When someone leans on the side guard of a nitrogen purge cabinet, a tie loads the cabinet's left wall with up to 3.7 kN, square to the wall, and this part leads that force to the cabinet's base and deck because the wall is only 1.5 mm stainless 304 sheet. Measured from the floor, the door's face and the wall's inner face, the tie's screw ends in a round boss, 22 mm in diameter and 25 long, that stands on the wall 240 up and 276 back; the wall's flanges on base and deck have their inner faces at heights 73.5 and 742.5, reach 23.5 from the wall and are bent with a 1.5 mm inside radius. Screw heads leave 233 to 307 back free, a cable mount starts 29 from the wall, and 40 a year are needed for indoor use.

The push lands 166 mm above the lower flange and 502 below the upper one. With hinged ends, 3.7 × 502/668 = 2.8 kN goes to the base and 0.9 kN to the deck. The bare wall would bow under such a load, so a channel is welded to it and the two form a closed box.

It is laser-cut from 3 mm stainless 304, like the wall it is welded to, folded and passivated. The web is 50 mm wide, which fits between the screw heads. The legs are 22 deep, so both ends stand wholly on the flanges, with 0.3 mm left at each end. The legs' corners are clipped by 3 mm to clear the flanges' bends.

A 22.3 mm hole in the web takes the boss, which stands 3 mm proud for its weld. Wall and web then both hold the boss. The stress in the box is estimated at 150 MPa and is still to be tested.

CAD program (OpenSCAD, mm):

```openscad
// Left tie post. z = 0 is the floor, x = 0 the wall's inner face,
// and y = 0 the tie boss's axis, 276 behind the door's face.

$fn = 96;

SHEET = 1.5;
CORNER_GAP = 0.3;
PLINTH_TOP = 72;
CORNER_CLIP = 3;
BODY_TOP = 744;
TIE_Z = 240;
TIE_POST = [22, 50];
TIE_POST_T = 3;
TIE_BOSS_D = 22;
TIE_POST_ZS = [PLINTH_TOP + SHEET + CORNER_GAP, BODY_TOP - SHEET - CORNER_GAP];

leg = TIE_POST[0];
half = TIE_POST[1] / 2;
eps = 0.01;


module rounded(size, r) {
    offset(r = r) offset(delta = -r) square(size, center = true);
}

// U section, open towards -x; the inside radius equals the sheet thickness
module section(t) {
    intersection() {
        difference() {
            rounded([2 * leg, 2 * half], 2 * t);
            rounded([2 * (leg - t), 2 * (half - t)], t);
        }
        translate([0, -half - 1]) square([leg + 1, 2 * half + 2]);
    }
}

difference() {
    translate([0, 0, TIE_POST_ZS[0]])
        linear_extrude(TIE_POST_ZS[1] - TIE_POST_ZS[0])
            section(TIE_POST_T);

    // clipped corners at the free ends of both legs
    for (z = TIE_POST_ZS)
        translate([0, 0, z])
            rotate([0, 45, 0])
                cube([CORNER_CLIP * sqrt(2), 2 * half + 2, CORNER_CLIP * sqrt(2)], center = true);

    // hole for the tie boss
    translate([leg - TIE_POST_T - eps, 0, TIE_Z])
        rotate([0, 90, 0])
            cylinder(d = TIE_BOSS_D + CORNER_GAP, h = TIE_POST_T + 2 * eps);
}
```
